Two stringers run along a boat's bottom, and a battery tray 318 mm wide lies across them, reaching past both. Each stringer needs a ledge for the tray.

- Datum: the top inner edge of the stringer, at the middle of the batteries' length. The tray's underside is level with it.
- The stringer is 8 mm plastic, drilled for three M6 bolts at -170, 0 and 170 mm along the boat, 18 mm below the datum.
- The tray is screwed down with M6 at 238 mm fore and aft, and the battery's hold-down strap at 216 mm fore and aft. All four screws lie 17 mm inboard of the stringer.
- Nobody can reach under the ledge once the tray is in.
- Each ledge carries about 17 kg, doubled in a snatch. If the boat capsizes, a 15 kg battery hangs from its strap, also doubled.
- The bilge is damp and salty.
- 80 a year.

An angle section gives an upright face for the stringer and a ledge for the tray with no bending or welding. I saw it from 30 x 30 x 4 mm extruded 6061-T6 and drill it, then anodise it against the bilge.

The capsized case governs. A battery at 2 g pulls 294 N, or 147 N on each strap screw, 13 mm out from the upright leg. Over 30 mm of ledge that is 1,910 N mm on 80 mm3, or 24 MPa, which is low for this alloy.

As nobody can hold a nut below, the ledge has four 8.7 mm holes for pressed-in M6 nuts. The length of 510 mm leaves 17 mm beyond the outermost. Three 6.6 mm holes in the upright leg match the stringer, 12 mm from its lower edge, so the bolt heads sit fully on metal.

CAD program (build123d, mm):

```python
"""Tray rail, drawn upside down: the origin is the datum, x runs along the boat, y inboard and z down."""

from functools import cache
from build123d import *

STRINGER_Y = 108
STRINGER_T = 8
BATTERY = (380, 150, 170)
CUSHION_GAP = 4
RAIL, RAIL_Y, RAIL_BOLTS, RAIL_BOLT_DROP, TRAY_SCREW = (30, 4, 510), 87, (-170, 0, 170), 18, 238
FLIP = Rot(180, 0, 0)
SIDES = (-1, 1)


def facing(at, normal, along=(1, 0, 0)):
    normal = Vector(normal).normalized()
    return Plane(at, x_dir=Vector(along) - normal * normal.dot(Vector(along)), z_dir=normal).location


STRAP_SCREW = BATTERY[0] / 2 + CUSHION_GAP + 22


def drills(holes, reach=12):
    """Cutters for holes (places, diameter), each through the wall at its place."""
    return [Solid.make_cylinder(d / 2, 2 * reach, Plane(at * Pos(0, 0, -reach))) for places, d in holes for at in places]


@cache
def make_tray_rail():
    leg, t, length = RAIL
    with BuildPart() as rail:
        with BuildSketch(Plane.YZ):
            Polygon((0, 0), (leg, 0), (leg, t), (t, t), (t, leg), (0, leg), align=None)
        extrude(amount=length / 2, both=True)
        add(drills(rail_holes(), 6), mode=Mode.SUBTRACT)
    return rail.part


def rail_holes():
    spots = [end * u for u in (TRAY_SCREW, STRAP_SCREW) for end in SIDES]
    return [([facing((u, 0, RAIL_BOLT_DROP), (0, -1, 0)) for u in RAIL_BOLTS], 6.6), ([Pos(u, STRINGER_Y - STRINGER_T / 2 - RAIL_Y, 0) * FLIP for u in spots], 8.7)]


result = make_tray_rail()
```
